A swivel castor has a single central arm with a wheel on each side. Your part is the axle through the arm; a truck has two castors, so we need 300 a year.

From the arm's mid-plane: the arm is 20 thick, with a reamed 12.00 bore whose one face is countersunk at 90° to 15. The wheels are 25 wide at the hub, bore 12, with their own ball bearings; they sit against the arm on both sides. Each may carry 1.5 kN. The axle must not turn or creep in the arm, and the wheels must come off on site with hand tools.

Nothing limits the length beyond the wheels except the castor's swing, so stay within 45 of the mid-plane. Floors are dry but dusty.

The arm needs a tight fit and the wheels an easy one, so the axle has two diameters. The middle is 12.04 for a press fit in the 12.00 bore; both journals are 11.96.

A conical collar, 15 across, fills the arm's countersink. It stops the axle when it is pressed home and lies flush, so the wheel beside it can sit close to the arm.

Circlips hold the wheels. Their grooves start 35.4 from the middle, which leaves each wheel 0.4 of end play, and the axle ends 3 beyond, 76.8 long in all.

At the arm's face a wheel gives 1,500 × 12.7 / (π × 11.96³ / 32) = 113 MPa, moderate for C45. The axle is turned from bar between collet and centre, then turned round for the far journal. It is zinc-plated against rust.

The model, in build123d:

```python
"""Castor axle."""

from math import acos, pi, sin, tan
from build123d import *

CENTRE_DEPTH = 3.5
CASTOR_W = 25
ARM_T = 20
PIN_D = 12
PIN_COLLAR = 15
PIN_CLIP = (11.5, 1, 1.1)


def corner(before, point, after):
    """Start, middle and end of the corner at point (x, y, size): a radius, or a chamfer if the size is negative."""
    p, size = Vector(*point[:2]), point[2] if len(point) > 2 else 0
    if not size:
        return [p]
    a, b = (Vector(*before[:2]) - p).normalized(), (Vector(*after[:2]) - p).normalized()
    if size < 0:
        return [p - a * size, p - b * size]
    half = acos(a.dot(b)) / 2
    return [p + a * (size / tan(half)), p + (a + b).normalized() * (size / sin(half) - size), p + b * (size / tan(half))]


def outline(points, plane=Plane.XY):
    """A closed sketch through corners."""
    turns = [corner(points[k - 1], p, points[(k + 1) % len(points)]) for k, p in enumerate(points)]
    with BuildSketch(plane) as sketch:
        with BuildLine():
            for turn, following in zip(turns, turns[1:] + turns[:1]):
                if len(turn) > 1:
                    (ThreePointArc if len(turn) == 3 else Line)(*turn)
                if (following[0] - turn[-1]).length > 1e-6:
                    Line(turn[-1], following[0])
        make_face()
    return sketch.sketch


def lathe(profile):
    """Half section (radius, z, corner) of a round piece."""
    return outline(profile, Plane.XZ)


def centre_hole(z):
    """End of a half section whose face at z keeps the lathe's 60 degree centre hole."""
    return [(CENTRE_DEPTH * tan(pi / 6), z), (0, z - CENTRE_DEPTH)]


PIN_GROOVE = ARM_T / 2 + CASTOR_W + 0.4  # inner flank of the circlip's groove
PIN_RUN, PIN_FIT = PIN_D - 0.04, PIN_D + 0.04

with BuildPart() as axle:
    run, fit, collar, end = PIN_RUN / 2, PIN_FIT / 2, PIN_COLLAR / 2, PIN_GROOVE + 3
    journal = [(run, ARM_T / 2), (run, PIN_GROOVE), (PIN_CLIP[0] / 2, PIN_GROOVE), (PIN_CLIP[0] / 2, PIN_GROOVE + PIN_CLIP[2]), (run, PIN_GROOVE + PIN_CLIP[2]), (run, end, -0.5)]
    seat = [(fit, ARM_T / 2 - 1), (fit, collar - fit - ARM_T / 2), (collar, -ARM_T / 2)]
    revolve(lathe([*centre_hole(end)[::-1], *journal[::-1], *seat, *[(r, -z, *more) for r, z, *more in journal], (0, -end)]), axis=Axis.Z)

result = axle.part
```
